Between the rear wall and an inner partition of an RF matching network, the input conductor runs through a power sensor. This part insulates the conductor and keeps it central there.

Distances run rearward from the partition's rear face, along the conductor's axis.

- Conductor: a copper rod of 8 mm, pushed in from the front after this part is in place. It ends at 64 mm, where a 3 mm pin from the input socket enters it.
- Partition: 2 mm thick, earthed, with a 12.3 mm hole. In assembly it is slid rearward on to this part.
- Sensor ring and board: 12.5 mm bore, from 49.4 to 58 mm. This part is put in from the front.
- Rear wall and socket: at 68 mm. They and the partition are all that hold this part lengthwise.
- 1,000 W at 13.56 MHz into 50 ohm.
- Room air of 10 to 40 °C.
- Quantity: 200 a year.

The line carries √(1000 x 50) = 224 V, or 316 V peak, so a thin wall insulates it well enough. PTFE is chosen for its very low loss at 13.56 MHz. The sleeve is turned from rod and drilled through at 8.1 mm, a sliding fit on the 8 mm conductor.

A 16 mm collar, 46 mm long, forms the middle. It cannot pass the partition's 12.3 mm hole, and it ends 3.4 mm short of the sensor ring. Both ends are turned down to 12 mm: the front one passes through the partition, the rear one through the ring and the board.

The rear end stops at 67 mm, which leaves 1 mm to the wall. Warmed by 30 K, from 10 to 40 °C, the PTFE grows by about 67 x 0.00012 x 30 = 0.24 mm, and by another 67 x 0.004 = 0.27 mm as it passes its transition near 19 °C. That makes 0.51 mm, so with a gap of only 0.5 mm a sleeve turned to length in a cold shop could jam between partition and wall. With 1 mm, 0.49 mm stays free. No screw or glue is needed.

The front end has a 1 mm chamfer, which guides the partition's hole over it during assembly.

The part in OpenSCAD (millimetres):

```openscad
// Input sleeve. z = 0 is the partition's rear face and z points to the front, so the brief's rearward distances are negative here.

$fn = 96;

LENGTH = 300;
SHEET = 2;
GAP = 1;  // from the sleeve's rear end to the rear wall; the PTFE grows by 0.51 from 10 to 40 °C
INNER_Y = LENGTH - SHEET;
PARTITION_Y = 230;  // its rear face
ROD = 8;
SLEEVE = 12;
SLEEVE_LONG = INNER_Y - PARTITION_Y - GAP;
SLEEVE_NOSE = 8;
SLEEVE_COLLAR = [16, 46];  // diameter, length
SLEEVE_BORE = ROD + 0.1;
LEAD_IN = 1;

module sleeve() {
    rotate_extrude()
        polygon([
            [SLEEVE_BORE / 2, -SLEEVE_LONG],
            [SLEEVE / 2, -SLEEVE_LONG],
            [SLEEVE / 2, -SLEEVE_COLLAR[1]],
            [SLEEVE_COLLAR[0] / 2, -SLEEVE_COLLAR[1]],
            [SLEEVE_COLLAR[0] / 2, 0],
            [SLEEVE / 2, 0],
            [SLEEVE / 2, SLEEVE_NOSE - LEAD_IN],
            [SLEEVE / 2 - LEAD_IN, SLEEVE_NOSE],
            [SLEEVE_BORE / 2, SLEEVE_NOSE]
        ]);
}

sleeve();
```
